This gear turns a robot's leg about its vertical axis. It runs freely on a fixed 8 mm stud and is driven from above. Heights are from the pelvis's underside.

It meshes with a hardened steel gear: module 1, 24 teeth, 20 degrees, teeth from 8.7 to 14.7 mm, shafts 24 mm apart, ratio 1:1. It turns on two flanged ball bearings, 8 x 14 x 4 mm, with flanges 15.6 across and 0.8 thick. The lower one rests on a shoulder at 7.7 mm, and a cap at 16.1 mm keeps the upper one down.

Above floats an acetal disc, 28 mm across with a 12 mm bore. A slot 6 mm wide and 4.3 mm deep crosses its underside, and it drives this part. The disc must not rub on the bearing. Torque is 5.5 N m at stall, reversing. Ten a year.

The ratio and the 24 mm centres give 24 teeth of module 1. Stall puts 458 N on a tooth, roughly 230 MPa at its root, so it is C45, hobbed and then hardened.

The two bearings go in from opposite faces. Each sinks 3.2 mm behind its flange, so a 6.6 mm wide gear holds both with 0.2 mm between them. It then runs from 8.5 to 15.1 mm and covers the mating teeth even when it rises by the 0.2 mm of float. The 13.99 mm seat is ground straight through after hardening, which keeps both bearings in line.

On top is a ring 1 mm high with a 16.2 mm bore. It surrounds the bearing's flange and holds the disc 0.2 mm clear of it. Two dogs on it, 5.97 mm wide and 4 mm high, enter the slot and press on the acetal with about 30 MPa. The ring is 21 mm across, inside the 21.5 mm root circle, so the hob runs out freely.

CAD program (CadQuery, mm):

```python
"""Yaw pinion. A flanged bearing is pressed into each face. Its two dogs lie along X. z = 0 is the gear's lower face, 8.5 above the pelvis's underside."""

import math
import cadquery as cq

GRIP = 0.01  # comes off a bearing's seat, N7
MODULE = 1
TEETH = 24
BACKLASH = 0.08
YAW_BEARING = (8, 14, 4)
YAW_SEAT = YAW_BEARING[1] - GRIP
PINION_W = 6.6
PINION_COLLAR = (16.2, 21, 1)  # its dogs stand on this ring: bore, diameter, height
SLOT = (6, 4.3)
DOG_PLAY = 0.03
PINION_DOG = 4


def polar(r, angle):
    return r * math.cos(math.radians(angle)), r * math.sin(math.radians(angle))


def gear_outline():
    pitch_r = MODULE * TEETH / 2
    base_r, root_r, tip_r = pitch_r * math.cos(math.radians(20)), pitch_r - 1.25 * MODULE, pitch_r + MODULE

    def involute(r):
        return math.degrees(math.sqrt((r / base_r) ** 2 - 1) - math.acos(base_r / r))

    half = math.degrees((math.pi * MODULE / 2 - BACKLASH) / (2 * pitch_r)) + involute(pitch_r)
    radii = [base_r + (tip_r - base_r) * k / 4 for k in range(5)]
    teeth = cq.Workplane("XY").moveTo(*polar(root_r, -half))
    for k in range(TEETH):
        at, step = k * 360 / TEETH, 360 / TEETH
        rise, fall = ([polar(r, at + s * (half - involute(r))) for r in radii] for s in (-1, 1))
        teeth = (
            teeth.lineTo(*rise[0])
            .spline(rise[1:], includeCurrent=True)
            .threePointArc(polar(tip_r, at), fall[-1])
            .spline(fall[-2::-1], includeCurrent=True)
            .lineTo(*polar(root_r, at + half))
            .threePointArc(polar(root_r, at + step / 2), polar(root_r, at + step - half))
        )
    return teeth.close()


DOG_W = SLOT[0] - DOG_PLAY

bore, d, height = PINION_COLLAR

gear = (
    gear_outline()
    .extrude(PINION_W)
    .faces(">Z")
    .workplane(origin=(0, 0, PINION_W))
    .hole(YAW_SEAT)
    .edges("%CIRCLE")
    .edges(cq.selectors.RadiusNthSelector(0))
    .chamfer(0.3)
)

collar = (
    cq.Workplane("XY", origin=(0, 0, PINION_W))
    .circle(d / 2)
    .circle(bore / 2)
    .extrude(height + PINION_DOG)
)
beside_dogs = (
    cq.Workplane("XY", origin=(0, 0, PINION_W + height))
    .pushPoints([(0, s * (d + DOG_W) / 2) for s in (1, -1)])
    .box(d, d, PINION_DOG, centered=(True, True, False))
)

result = gear.union(collar.cut(beside_dogs))
```
